Design the removable floor that carries three electrical units in the hull of a tracked sprayer. It closes an opening in the 6 mm belly plate and comes out downward with its units on it.

Datum: the opening's centre. The opening is 630 across and 260 along; the belly is 670 wide. It has M6 threads at 0, ±150 and ±300 across, ±146 along. The belly's underside is 182 above the ground, and 150 must stay free.

Units, each with four M6 screws through 6 mm feet:
- power box, 8 kg, centre at -220 across; screws ±67 across, ±115 along
- converter, 1.8 kg, at 10; ±37, ±95
- resistor, 3.6 kg, at 230; ±42, ±115

The bodies are 170, 110 and 120 wide. Water gets into the hull and must run out. Stones and stubble pass underneath. 200 a year.

The pan has to close the opening, carry 13.4 kg and hang as little as possible under the belly. A flat plate does all of it, so I laser-cut it from 6 mm S235, then tap, countersink and coat it.

It measures 662 × 316 mm and laps the opening's long edges by 28 mm, which gives the ten M6 screws their land. Their heads are sunk 3.4 mm deep, so that no stone catches them; 3 mm plate couldn't take that. Six millimetres also gives the twelve threads for the units one diameter of engagement, with no nuts to hold inside the hull. The underside lies 176 mm above the ground.

Water leaves by a 14 mm hole near the front edge and four 30 mm holes. These stand in the gaps between the units, at -90 and 120 mm across, where no foot covers them. The plate weighs just under 10 kg, so pan and units together are about 23 kg to lower.

The model, in CadQuery:

```python
"""Power pan, drawn in its place on the robot: the opening's centre lies at x = 0, y = 401, -y is the front, and z is up from the ground."""

import cadquery as cq

CLEARANCE = 176
HULL_X = 335
HULL_T = 6
PAN_TOP = CLEARANCE + HULL_T
PANS = {"Power pan": (271, 531)}  # windows in the belly; each pan drops out with its units
PAN_LAP = 28
COUNTERSINK = 13.44

UNITS = {  # width, length, and places
    "Power box": (170, 210, (-220, 401)),
    "Converter": (110, 170, (10, 401)),
    "Braking resistor": (120, 210, (230, 401)),
}

name = "Power pan"
drains = (-90, 120)

front, rear = PANS[name]
middle = (front + rear) / 2

pan = (
    cq.Workplane("XY", origin=(0, middle, CLEARANCE))
    .box(2 * (HULL_X - 4), rear - front + 2 * PAN_LAP, HULL_T, centered=(True, True, False))
    .edges("|Z")
    .fillet(12)
)

pan = (
    pan.faces("<Z")
    .workplane(origin=(0, middle, CLEARANCE))
    .rarray(150, rear - front + 2 * 16, 5, 2)
    .cskHole(3.3 * 2, COUNTERSINK, 90)
)

for width, length, (x, y) in UNITS.values():
    pan = (
        pan.faces(">Z")
        .workplane(origin=(x, y, PAN_TOP))
        .rarray(width - 2 * 18, length + 2 * 10, 2, 2)
        .hole(6)
    )

pan = (
    pan.faces(">Z")
    .workplane(origin=(0, 0, PAN_TOP))
    .pushPoints([(0, front + 7)])
    .hole(14)  # drain
    .faces(">Z")
    .workplane(origin=(0, 0, PAN_TOP))
    .pushPoints([(x, y) for x in drains for y in (front + 15, rear - 15)])
    .hole(30)
)

result = pan
```
